This part turns a crank's rotation into the straight stroke of a cryogenic refrigerator's displacers. It runs in dry helium, without oil, at 72 strokes a minute for three years.

Datum: the motor shaft's axis, with the part at mid-stroke. The crank pin has 12 mm throw and carries a ball bearing, 22 mm outside and 7 wide. Two 10 mm bushes guide the part on the stroke's axis, from -46.5 to -34.5 mm and from 47 to 59 mm; above the upper one is a 10 mm rod seal. The displacer has a 10.1 mm socket with its floor at 99 mm and a 4 mm cross pin at 91.5 mm.

The housing is 70 mm wide here, its floor at -33 mm, a fixed plate at 43 mm. Under the lower bush a plug closes the bore, with its floor at -71 mm. The crank's web turns 5.5 mm in front of the bearing's middle plane. Guide pads behind, set at assembly, stop rotation. The crank can push with 375 N. 1,200 a year.

The roller needs a straight cross slot, and both bushes need a true common axis. So plate and rods are one piece, cut from 16MnCr5 plate. Slot and faces are milled, the rods turned, then all is case-hardened and the running faces ground.

The plate is 60 x 38 x 10 mm. Ten millimetres leaves 0.5 mm to the web. The slot is 22.05 mm high, 0.05 more than the bearing, and 49 mm long, so the roller keeps 1.5 mm at each end. Contact stress at 375 N is about 420 MPa, low for a hardened track.

With the roller 12 mm off centre, the bushes, 93.5 mm apart, take 375 x 12 / 93.5 = 48 N each. The rods are 9.96 mm. The lower ends at -57 mm and stays in its bush at the top of the stroke; at the bottom it reaches -69 mm, 2 mm short of the plug. The upper ends at 98 mm, with a 4.1 mm pin hole.

CAD program (build123d, mm):

```python
"""Yoke."""

from collections import namedtuple
from math import cos, radians, sin
from build123d import *

Round = namedtuple("Round", "start outside inside", defaults=[()])  # steps up z: (diameter, length) or (diameter, length, end diameter)
Holes = namedtuple("Holes", "kind d depth places along", defaults=[(0, 0, -1)])  # kind: drill, flat, ream, bore or tap
FRONT = (0, -1, 0)
ON_FLOOR = (Align.CENTER, Align.CENTER, Align.MIN)
PIPE_8, PIPE_4, PIPE_38 = 9.73, 13.16, 16.66  # R1/8, R1/4 and R3/8 pipe threads, which taper and seal on PTFE tape: drawn parallel
PITCH = {3: 0.5, 4: 0.7, 5: 0.8, 6: 1, 8: 1.25, 20: 1.5, PIPE_8: 0.907, PIPE_4: 1.337, PIPE_38: 1.337}


def polar(r, angle, z=0):
    return (r * cos(radians(angle)), r * sin(radians(angle)), z)


MOTOR_Z = 150
HEAD_Z = 233
THROW = 12
CRANK_ANGLE = 50
PIN_Y, LIFT, _ = polar(THROW, CRANK_ANGLE)
YOKE, YOKE_SLOT, ROD_FIT = (60, 38, 10), (49, 22.05), 9.96
DRIVE_ROD = Round(YOKE[1] / 2, [(ROD_FIT, 77.5), (ROD_FIT, 1.5, 9)])
GUIDE_ROD = Round(-YOKE[1] / 2 - 38, [(9, 1.5, ROD_FIT), (ROD_FIT, 36.5)])
DISPLACER_Z = HEAD_Z + 1 + THROW + LIFT
WRIST_Z = -4.5
YOKE_HOLES = [Holes("drill", 4.1, 10, [(0, 5, DISPLACER_Z + WRIST_Z - MOTOR_Z - LIFT)], FRONT)]


def outline(start, steps):
    """Corners (diameter, z) of a row of steps."""
    points = []
    for d, length, *taper in steps:
        points += [p for p in ((d, start), (taper[0] if taper else d, start + length)) if p not in points[-1:]]
        start += length
    return points


def revolved(points):
    with BuildPart() as body:
        with BuildSketch(Plane.XZ):
            Polygon(*points, align=None)
        revolve(axis=Axis.Z)
    return body.part


def turned(shape):
    outside = [(d / 2, z) for d, z in outline(shape.start, shape.outside)]
    inside = [(d / 2, z) for d, z in outline(shape.start, shape.inside)] or [(0, shape.start), (0, outside[-1][1])]
    return revolved(outside + inside[::-1])


def drill(table):
    """Cuts a table of holes in the part being built; a tap drill runs three pitches past its thread."""
    for row in table:
        with Locations(*[Plane(p, z_dir=row.along).location for p in row.places]):
            Cylinder(row.d / 2, row.depth, align=ON_FLOOR, mode=Mode.SUBTRACT)
            if row.kind == "tap":
                Cylinder(round(row.d - PITCH[row.d], 1) / 2, row.depth + 3 * PITCH[row.d], align=ON_FLOOR, mode=Mode.SUBTRACT)


with BuildPart() as yoke:
    with BuildSketch(Plane.YZ):
        RectangleRounded(*YOKE[:2], 12)
        SlotOverall(*YOKE_SLOT, mode=Mode.SUBTRACT)
    extrude(amount=YOKE[2] / 2, both=True)
    add([turned(DRIVE_ROD), turned(GUIDE_ROD)])
    drill(YOKE_HOLES)

result = yoke.part
```
